One side wall of a laser cabin needs its infill, 20 a year. The opening between the aluminium rails and posts is 940 mm wide and 800 mm high. All four sides have slots 14.5 mm deep, lined with a rubber channel that is 1.5 mm thick at its floor and grips a 6 mm edge. The frame is closed from above afterwards.

A 0.3 kg lamp hangs on the inside. From the opening's middle, its two M6 threads lie 167 mm up, at 75 mm towards the front and 215 mm towards the rear; it is screwed on from outside.

No light may pass, and an edge must not slip out when somebody leans on the wall. The wall can be anywhere from 5 to 45 °C, and we fit it at any season.

An opaque plastic sheet blocks the light and is easily handled: 6 mm white ABS, about 5 kg, routed with its holes. It must not be laser-cut: ABS melts and chars in the beam, and its fumes contain hydrogen cyanide.

The size follows from heat. ABS grows more than the aluminium round it, by about 2.6 mm across the width and 2.2 mm in height over 40 K. So the sheet is 961 x 823.5 mm. It stands on the channel's floor and has 2.5 mm of play at each side and at the top. Even so, 10.5 mm of edge sits behind the frame at the sides and top, and 13 mm at the bottom, so leaning on it won't pull it out.

The lamp gets two 6.6 mm holes, 290 mm apart. Corners are rounded by 2 mm so that they slide into the rubber without cutting it. The sheet needs no fixing holes of its own.

The part in build123d (millimetres):

```python
"""Right wall panel."""

from types import SimpleNamespace as Sizes
from build123d import *

DOWN = (Align.CENTER, Align.CENTER, Align.MAX)
CUT = Mode.SUBTRACT
CLEAR = {2: 2.4, 3: 3.4, 4: 4.5, 5: 5.5, 6: 6.6, 8: 9, 10: 11}
P = 45  # profile with 8 mm slots and M8 cores, anodised as sold
SLOT_DEPTH = 14.5
INSIDE_X, OUTSIDE_Y = 620, 560
POST_Y = OUTSIDE_Y - 2 * P
BASE_RAIL = 115
TABLE = 900
TABLE_THICK = 10
BEAM_TOP, MID_TOP, ROOF = TABLE - TABLE_THICK, 1735, 1990
LINTEL = ROOF - 2 * P
PANEL = 6
GASKET_FLOOR = 1.5
PANEL_PLAY = 2.5
JAMBS = (-402.5, POST_Y - P / 2)
DOOR_GAP = 3
FRONT_DOOR = Sizes(width=INSIDE_X - 2 * DOOR_GAP, height=LINTEL - TABLE - 2 * DOOR_GAP, latch=32, reach=1)
SIDE_DOOR = Sizes(width=JAMBS[1] - JAMBS[0] - P - 2 * DOOR_GAP, height=MID_TOP - P - TABLE - 2 * DOOR_GAP, latch=160, reach=-1)
LAMP_PITCH = 290
SIDE_LAMP = (70, 1457)


def drilled(places, d, depth):
    with Locations(*places):
        Cylinder(d / 2, depth, align=DOWN, mode=CUT)


LONG, SHORT = 2 * INSIDE_X, 2 * POST_Y
REAR_STILE = MID_TOP - 2 * P - BEAM_TOP


def in_slots(piece):
    """A panel for its opening: it stands on its gasket's floor, and has play in the other three slots."""
    width, height = (side + 2 * (SLOT_DEPTH - GASKET_FLOOR) for side in OPENINGS[piece])
    with BuildSketch() as sheet:
        with Locations((0, -PANEL_PLAY / 2)):
            RectangleRounded(width - 2 * PANEL_PLAY, height - PANEL_PLAY, 2)
    return sheet.sketch


PLINTH, WALL, FRIEZE = BEAM_TOP - 2 * P - BASE_RAIL, MID_TOP - P - BEAM_TOP, LINTEL - MID_TOP
WALL_Z = BEAM_TOP + WALL / 2
NARROW = JAMBS[0] - P / 2 + POST_Y
OPENINGS = {"Rear plinth": (LONG, PLINTH), "Side plinth": (SHORT, PLINTH), "Right wall": (SHORT, WALL), "Narrow wall": (NARROW, WALL), "Rear wall": (LONG - 2 * P, REAR_STILE),
            "Side frieze": (SHORT, FRIEZE), "Rear frieze": (LONG, FRIEZE), "Front door": (FRONT_DOOR.width - 2 * P, FRONT_DOOR.height - 2 * P),
            "Side door": (SIDE_DOOR.width - 2 * P, SIDE_DOOR.height - 2 * P)}


def lamp_holes(x, y):
    return [(x + side * LAMP_PITCH / 2, y) for side in (-1, 1)]


shape = in_slots("Right wall")
thick = PANEL
holes = lamp_holes(SIDE_LAMP[0], SIDE_LAMP[1] - WALL_Z)
d = CLEAR[6]

with BuildPart() as part:
    extrude(shape, thick)
    if holes:
        drilled([Pos(x, y, thick) for x, y in holes], d, thick)

result = part.part
```
